A hand-held dart blaster, built by its owner from snap-together pieces, has two grips that hang from sloping braces. Two of these parts, side by side, close the frame between the grips' feet. Measure from the part's middle. At 57.15 and 69.85 mm to either side, split pins join it to links that lie flat on its inner face. At the middle, the stud of a standoff holds it 12.7 mm from its partner. Pins and studs need a 4.2 mm hole, with a seat 5.0 mm wide and 0.9 mm deep at both faces, and they catch 5.45 mm from the face that they enter. The front grip lies in the same layer, so stay within 78 mm of the middle. A hard squeeze puts up to 25 N along the part. Owners reuse it in other models on a 12.7 mm grid. We need 100,000 a year.

The part is a straight strut with five working holes, but it must also serve other models. I therefore make it a full beam of the system: twelve holes at 12.7 mm, 152.1 mm long and 12.4 mm wide. Its ends lie 76 mm from the middle, inside the limit. An even row has no hole at its centre, so a thirteenth goes there for the standoff.

The pins' catch of 5.45 mm plus a 0.9 mm seat sets the thickness at 6.35 mm. Solid ABS that thick would sink and cool slowly. Both faces are cored down to a 1.8 mm web, which leaves a 1.2 mm rim, 1.15 mm ribs and a 7.1 mm boss round each hole.

It is injection moulded and parted at mid-thickness, so every hole lies along the pull and no slide is needed. The outline has 1° of draft each way. The pockets are 2.3 mm deep, and ABS shrinks onto the steel between their walls, so straight walls would drag on it. The pockets therefore have 1° as well, opening toward the faces, which thickens each rib by 0.08 mm at the web. Beside the middle boss, slanting ribs would pinch a pocket to 0.3 mm at the web, and the rim behind the vees to about 0.1 mm, too thin for its steel, so one straight rib crosses there instead. The short holes can stay straight, on polished core pins. The weakest section, through a hole, has over 25 mm² left. 25 N puts about 1 MPa on it. Small vees mark the pitches along both edges.

The part in CadQuery (millimetres):

```python
"""Tie."""

import math
import cadquery as cq

P = 12.7  # hole pitch
H = P / 2  # beam thickness, half a pitch
EDGE = 0.15  # every outline stays this far inside the grid
HALF = H - EDGE  # from a hole to the outline
DRAFT = 1
HOLE = 4.2
SEAT, SEAT_DEPTH = 5.0, 0.9  # recess at each end of a hole, for a pin's lip or collar
BOSS, RIB, RIM, WEB = 7.1, 1.15, 1.2, 1.8  # ribs no thinner than ABS fills
POCKET = (H - WEB) / 2  # depth of the pockets in each face
FLARE = POCKET * math.tan(math.radians(DRAFT))  # what their draft adds to each wall at the web
NOTCH = 0.75  # depth of the vee at each pitch

LONG = 12  # holes in the row
xs = [(k - (LONG - 1) / 2) * P for k in range(LONG)]
half_xs = [x + H for x in xs[:-1]]
holes = [(x, 0) for x in xs] + [(0, 0)]


def pin_hole():
    """A hole through one beam, with a seat at each end; the beam's middle is z = 0."""
    step = H / 2 - SEAT_DEPTH
    return (
        cq.Workplane("XZ")
        .polyline([(0, -H / 2), (SEAT / 2, -H / 2), (SEAT / 2, -step), (HOLE / 2, -step), (HOLE / 2, step), (SEAT / 2, step), (SEAT / 2, H / 2), (0, H / 2)])
        .close()
        .revolve(360, (0, 0, 0), (0, 1, 0))
    )


def notched(inset=0):
    """The beam's outline with a vee at each pitch, all of it moved inward by inset."""
    end, half = xs[-1], HALF - inset
    depth = NOTCH + inset * math.sqrt(2)  # of the vee's tip, from the outer edge
    width = depth - inset  # half the vee's mouth
    outline = cq.Workplane("XY").moveTo(-end, -half)
    for s in (1, -1):
        for x in half_xs:
            outline = (
                outline.lineTo(s * (x - width), -s * half)
                .lineTo(s * x, -s * (HALF - depth))
                .lineTo(s * (x + width), -s * half)
            )
        outline = outline.lineTo(s * end, -s * half).threePointArc((s * (end + half), 0), (s * end, s * half))
    return outline.close()


def strip(length, x=0, angle=0):
    """A rib centred on (x, 0), thickening toward the web."""
    return (
        cq.Workplane("XY")
        .rect(length + 2 * FLARE, RIB + 2 * FLARE)
        .extrude(POCKET, taper=DRAFT)
        .rotate((0, 0, 0), (1, 0, 0), 180)
        .rotate((0, 0, 0), (0, 0, 1), angle)
        .translate((x, 0, POCKET))
    )


def pockets():
    """What is cored out of the lower face, from z = 0 up to the web: all but its rim, a boss round each hole and the ribs.
    All three thicken toward the web, which gives the pockets their draft."""
    boss = cq.Solid.makeCone(BOSS / 2, BOSS / 2 + FLARE, POCKET)
    bosses = cq.Workplane("XY").pushPoints(holes).eachpoint(lambda loc: boss.moved(loc))
    ribs = [strip(xs[-1] - xs[0]), strip(P, angle=90)]
    for angle in (-45, 45):
        for x in xs:
            if abs(x) > P:  # beside a middle boss, slanting ribs leave no room for steel
                ribs.append(strip(P * math.sqrt(2), x, angle))
    cored = notched(RIM).extrude(POCKET, taper=DRAFT).cut(bosses)
    for rib in ribs:
        cored = cored.cut(rib)
    return cored.solids().filter(lambda c: c.Volume() > 2.5 * POCKET)


# A ribbed plate one beam thick, parted in its middle
lower = notched().extrude(H / 2, taper=DRAFT).mirror("XY").cut(pockets().translate((0, 0, -H / 2)))
pin = pin_hole().val()
pins = cq.Workplane("XY").pushPoints(holes).eachpoint(lambda loc: pin.moved(loc))

result = lower.mirror("XY", union=True).cut(pins)
```
